A compression spring on a flat guide rod drives a switch over dead centre. This part anchors the spring's fixed end: it rocks as the spring's direction changes, and lets the rod slide through.

Datum: inner face of the switch's wall.

- Supports: the wall, 3.5 mm thick, and a bracket, 2 mm thick, whose inner face is 26.5 away. Both can be bored to suit; outside the wall, up to 2 mm may stand proud.
- The rod's centre is 13.75 from the datum and crosses the rocking axis. Its tail is 7 × 3 mm and slides 15.
- The spring is 22 outside, of 3.2 wire. It must seat 5 mm from the rocking axis and presses with 126 to 393 N.
- It rocks through 45° at each operation.

One is used in each of 3,000 switches a year, indoors.

Turning gives both journals on one axis, and free-cutting steel suits a part that is turned, milled and drilled but never welded. Zinc plating finishes it.

The body is 22 mm across and 26 long, which leaves 0.5 mm of end play between wall and bracket. The journals are 10 mm. The longer one passes right through the wall and stands 1 mm proud.

A flat milled 5 mm from the axis seats the spring. It is 19.6 mm wide there, more than the 18.8 mm mean diameter of the coils, so the wire's centre line is supported all round.

The rod's tail measures 7.6 mm over its corners. An 8 mm cross hole guides it and can be drilled, where a slot to match the strip would need another milling cut.

CAD program (build123d, mm):

```python
"""Swivel. z = 0 is the body's end face, 0.25 from the wall's inner face; z points to the bracket."""

from build123d import *

SHEET = 1.5
PLATE = 2
LEVER = 3
WALL = SHEET + PLATE  # the switch's wall: a sheet with a plate behind it
PLAY = 0.25  # running room at each end of the body, and beside the rod
CAM_GAP = 6
FRONT_CAM_Y = WALL + LEVER  # inner face of the switch's front cam; each _Y counts from the wall's outer face
REAR_CAM_Y = FRONT_CAM_Y + CAM_GAP + LEVER
TOGGLE_Y = REAR_CAM_Y + PLAY + LEVER / 2
SWIVEL_D = 22
JOURNAL_D = 10
SWIVEL_LENGTH = 26
SWIVEL_SEAT = 5
ROD_BORE = 8
SWIVEL_BORE_Z = TOGGLE_Y - WALL - PLAY
UP = (Align.CENTER, Align.CENTER, Align.MIN)

with BuildPart() as swivel:
    with Locations((0, 0, -WALL - 1.25)):
        Cylinder(JOURNAL_D / 2, SWIVEL_LENGTH + WALL + 4, align=UP)
    chamfer(swivel.edges().filter_by(GeomType.CIRCLE), 0.6)
    Cylinder(SWIVEL_D / 2, SWIVEL_LENGTH, align=UP)
    with Locations((-SWIVEL_SEAT - SWIVEL_D / 2, 0, 0)):  # the main spring's seat
        Box(SWIVEL_D, SWIVEL_D, SWIVEL_LENGTH, align=UP, mode=Mode.SUBTRACT)
    with Locations(Plane.YZ):
        with Locations((0, SWIVEL_BORE_Z)):
            Hole(ROD_BORE / 2)  # the guide rod slides here

result = swivel.part
```
